Every joint of a crawler's scissor lift needs a plain bearing between a 4 mm thick stainless arm, with a reamed 13 mm hole, and a 9.93 mm stainless pin. The next part beside the arm is 1 mm away and must not rub on it. The joint swings slowly through up to 95 degrees under as much as 1,100 N, wet and gritty; 2,000 bearings are needed a year.

Stainless on stainless would gall, so a bronze bush keeps arm and pin apart. It is turned from phosphor bronze, with seat and bore in one chucking so that they are concentric.

The seat is 13.04 mm, a press fit in the arm. Pressing closes the 10 mm bore by about 0.03 mm, which leaves some 0.04 mm of play on the pin.

A flange 17 mm in diameter and 0.8 mm thick lies in the 1 mm gap. It serves as the thrust washer and leaves 0.2 mm of side play, so no loose washer is needed. It also lengthens the bore to 4.8 mm, of which 4.2 mm bears on the pin between the chamfers: 1,100 / (10 x 4.2) = 26 MPa, which is modest for bronze at this speed. Small chamfers lead the bush into the arm and the pin into the bush.

CAD program (CadQuery, mm):

```python
"""Pivot bush. Its flange is the thrust washer between the arm and the part beside it."""

import cadquery as cq

ARM_T = 4
PIN_D = 10
BUSH_D = 13

bush = (
    cq.Workplane("XY")
    .circle(BUSH_D / 2 + 0.02)
    .extrude(ARM_T)
    .faces(">Z")
    .workplane()
    .circle(8.5)
    .extrude(0.8)
    .faces(">Z")
    .workplane()
    .hole(PIN_D)
)
bush = bush.faces("<Z").edges().chamfer(0.3)
bush = bush.faces(">Z").edges(cq.selectors.RadiusNthSelector(0)).chamfer(0.3)

result = bush
```
